- Job: upright guide for a sprung drive wheel in a mobile robot. Two rods guide each wheel.
- Datum: top face of the chassis plate, z = 0, on the rod's axis.
- Below: chassis plate, 4 mm thick, with a 9 mm H7 hole for front rods and a 9.5 mm hole for rear rods.
- Above: board tray, underside at z = 120, 4 mm thick, with the same holes. A 2 mm shelf with 7 mm holes lies on it. The rods help to carry both.
- Screws: one M6 x 16 at each end, with a 13.6 mm flange under its head to span the 9.5 mm holes.
- A sealed ball bush for 12 mm shaft runs between z = 7 and z = 84.
- A coil spring of 17 mm inside diameter surrounds the rod above the bush, up to the tray.
- Bending: up to 3 N m.
- It must be possible to hold the rod against turning with the spring in place.
- Indoors, some damp. 4,000 a year.

The bush sets the diameter: 12 mm. Strength doesn't, since even at the cross hole, where the section modulus is about 98 mm³, 3 N m gives only 31 MPa. Ball bushes need a hard, true surface, so I start from hardened and hard-chromed shafting and turn only the ends. Chrome on soft steel would dent under the balls. It gets no further plating, which would tighten the bush.

The shoulders are 120 mm apart and set the tray's height. At each end a spigot of 8.97 mm enters the plate's hole, with 0.03 mm of play in the reamed ones. It is 3.5 mm long in a 4 mm plate, so an M6 screw clamps the plate on the shoulder and not on the spigot. A relief at its root lets the shoulder sit flat. Threads are 18 mm deep.

A 3 mm cross hole at z = 92 lies above the bush's highest point. A pin put through the spring's coils holds the rod there while the screws are tightened.

CAD program (FreeCAD, mm):

```python
"""Guide rod."""

import math
import FreeCAD as App
import Part
from FreeCAD import Vector

GUIDE_D = 12
GUIDE_L = 120
TAP_DEPTH = 18
TOMMY_D = 3
TOMMY_Z = 92
SPIGOT_HOLE, SPIGOT_L, RELIEF_W, RELIEF_DEPTH = 9, 3.5, 1.1, 0.3
SPIGOT_D = SPIGOT_HOLE - 0.03
UP = Vector(0, 0, 1)
X_PLUS = Vector(1, 0, 0)

PITCH = {3: 0.5, 4: 0.7, 5: 0.8, 6: 1}


def drilled_depth(d, thread):
    return thread + 3 * PITCH[d]


def tapped(body, z, d, thread):
    """Blind tapped hole on the axis; thread is its depth, up from z or down."""
    way, core = math.copysign(1, thread), d - PITCH[d]
    depth = drilled_depth(d, abs(thread))
    start, along = Vector(0, 0, z), UP * way
    tip = core * 0.3
    far = core / 2 - tip * math.tan(math.radians(58))
    body = body.cut(Part.makeCylinder(d / 2, abs(thread), start, along))
    drill = Part.makeCylinder(core / 2, depth, start, along)
    point = Part.makeCone(core / 2, far, tip, start + along * depth, along)
    return body.cut(drill.fuse(point))


def spigot(body, z, way):
    """Stands out from the shoulder at z, with a relief and a lead-in, and is tapped M6."""
    r, root = SPIGOT_D / 2, SPIGOT_D / 2 - RELIEF_DEPTH
    start, along = Vector(0, 0, z), UP * way
    relief = Part.makeCylinder(root, RELIEF_W, start, along)
    land = Part.makeCylinder(r, SPIGOT_L - 0.5 - RELIEF_W, start + along * RELIEF_W, along)
    lead_in = Part.makeCone(r, r - 0.5, 0.5, start + along * (SPIGOT_L - 0.5), along)
    body = body.multiFuse([relief, land, lead_in]).removeSplitter()
    return tapped(body, z + way * SPIGOT_L, 6, -way * TAP_DEPTH)


rod = Part.makeCylinder(GUIDE_D / 2, GUIDE_L)
rod = rod.makeChamfer(0.3, [e for e in rod.Edges if isinstance(e.Curve, Part.Circle)])
rod = spigot(rod, 0, -1)
rod = spigot(rod, GUIDE_L, 1)
rod = rod.cut(Part.makeCylinder(TOMMY_D / 2, 2 * GUIDE_D, Vector(-GUIDE_D, 0, TOMMY_Z), X_PLUS))  # a pin through the spring holds the rod against its screws

result = rod
Part.show(result)
```
